Between the iron dovetail of a milling machine's knee and the saddle sliding on it, a long insert has to carry the side load and take up wear on site. Both flanks slope at 55 degrees and the dovetail is 30 mm high, with 30.5 mm of flank in contact along the slope; measured level, the gap is 12.04 mm at the saddle's front face and narrows evenly to 9.09 mm at the rear, 295 mm back. From that front face, a screw with a 22 mm head, 4.9 mm thick, sits 6 mm deep, its axis 7.4 mm behind the insert, and must drive it up to 20 mm in or draw it out, and a 10 mm lock plunger presses on the back at 90 mm; cutting pushes sideways with 2 kN, the slide is oiled, it travels 305 mm at 42.5 mm/s, and 2,500 machines a year need one each.

Wear is taken up by a wedge: the back tapers 1:100 with the saddle's flank while the front stays parallel to the knee's. Driving it in by 20 mm therefore closes 0.2 mm, and the whole length stays backed by the saddle, which a strip pushed by a few screws would not be.

It is 274 mm long. It starts 1 mm inside the front face and ends 20 mm short of the rear, which is the room for that travel. Measured level, it is 12 mm thick in front and 9.25 mm at the rear. Its lower edge is drawn 0.5 mm up, so the gib never carries the saddle. Nothing holds it there: while slack it can slide down the slope onto the knee's oiled flat, where it rubs with no more than its own weight.

A notch 5 mm wide and, measured level, about 5 mm deep takes the screw's head, so the screw can also pull the gib back.

Cast iron runs well on oiled iron ways. The bar is milled on a sine fixture and both faces are ground. The average pressure is low: 2 kN / sin 55° = 2.4 kN over 274 x 30.5 mm, or 0.29 MPa.

The part in build123d (millimetres):

```python
"""Saddle gib. z runs rearward from the saddle's front face, y up from the knee's flat, x outward from the middle of the dovetail."""

from math import acos, radians, sin, tan
from build123d import *

X = Vector(1, 0, 0)
Y = Vector(0, 1, 0)
Z = Vector(0, 0, 1)
ADD = Mode.ADD
CUT = Mode.SUBTRACT
WAY_H = 30
WAY_ANGLE = 55
WAY_PLAY = 0.04
WAY_SLOPE = 1 / tan(radians(WAY_ANGLE))
KNEE_WAY = 79
GIB_T = 12
GIB_TAPER = 0.01
GIB_NOTCH = (6, 11)
GIB_NOTCH_DEPTH = 5
GIB_EDGES = (0.5, WAY_H + 0.9)
GIB_TRAVEL = 20
SADDLE_REAR = -125
SADDLE_FRONT = 170


def outline(points):
    """A sketch through corners (u, v) or (u, v, radius)."""
    spots, turns = [Vector(p[0], p[1]) for p in points], []
    for k, p in enumerate(points):
        here = spots[k]
        if len(p) < 3 or not p[2]:
            turns.append([here])
            continue
        back, on = (spots[k - 1] - here).normalized(), (spots[(k + 1) % len(spots)] - here).normalized()
        half = acos(back.dot(on)) / 2
        turns.append([here + back * (p[2] / tan(half)), here + (back + on).normalized() * (p[2] / sin(half) - p[2]), here + on * (p[2] / tan(half))])
    edges = []
    for turn, following in zip(turns, turns[1:] + turns[:1]):
        if len(turn) == 3:
            edges.append(Edge.make_three_point_arc(*turn))
        if (turn[-1] - following[0]).length > 1e-6:
            edges.append(Edge.make_line(turn[-1], following[0]))
    return Face(Wire(edges))


def across(axis, sketch, level):
    """The sketch set square to an axis; u and v are y, z across X; x, z across Y; x, y across Z."""
    face = outline(sketch) if isinstance(sketch, list) else sketch
    return Pos(axis * level) * ((Plane.YZ if axis == X else Plane.XZ if axis == Y else Plane.XY) * face)


def prism(axis, sketch, ends, mode=ADD):
    extrude(across(axis, sketch, min(ends)), abs(ends[1] - ends[0]), dir=axis, mode=mode)


def blend(axis, rows, mode=ADD, ruled=False):
    """A loft through (level, sketch) rows."""
    add(Solid.make_loft([across(axis, sketch, level).outer_wire() for level, sketch in rows], ruled), mode=mode)


def way_half(root, height):
    return root + height * WAY_SLOPE


def gib_back(root, along, height=WAY_H / 2):
    """How far a taper gib's back lies from the middle of its dovetail."""
    return way_half(root, height) + WAY_PLAY + GIB_T - along * GIB_TAPER


root = KNEE_WAY
length = SADDLE_FRONT - SADDLE_REAR

back = lambda z, less=0: [(gib_back(root, z, h) - less, h) for h in GIB_EDGES]
face = [(way_half(root, h) + WAY_PLAY, h) for h in reversed(GIB_EDGES)]
with BuildPart() as p:
    blend(Z, [(z, back(z) + face) for z in (1, length - GIB_TRAVEL)], ruled=True)
    prism(Z, back(0, GIB_NOTCH_DEPTH) + back(0, -5)[::-1], GIB_NOTCH, CUT)

result = p.part
```
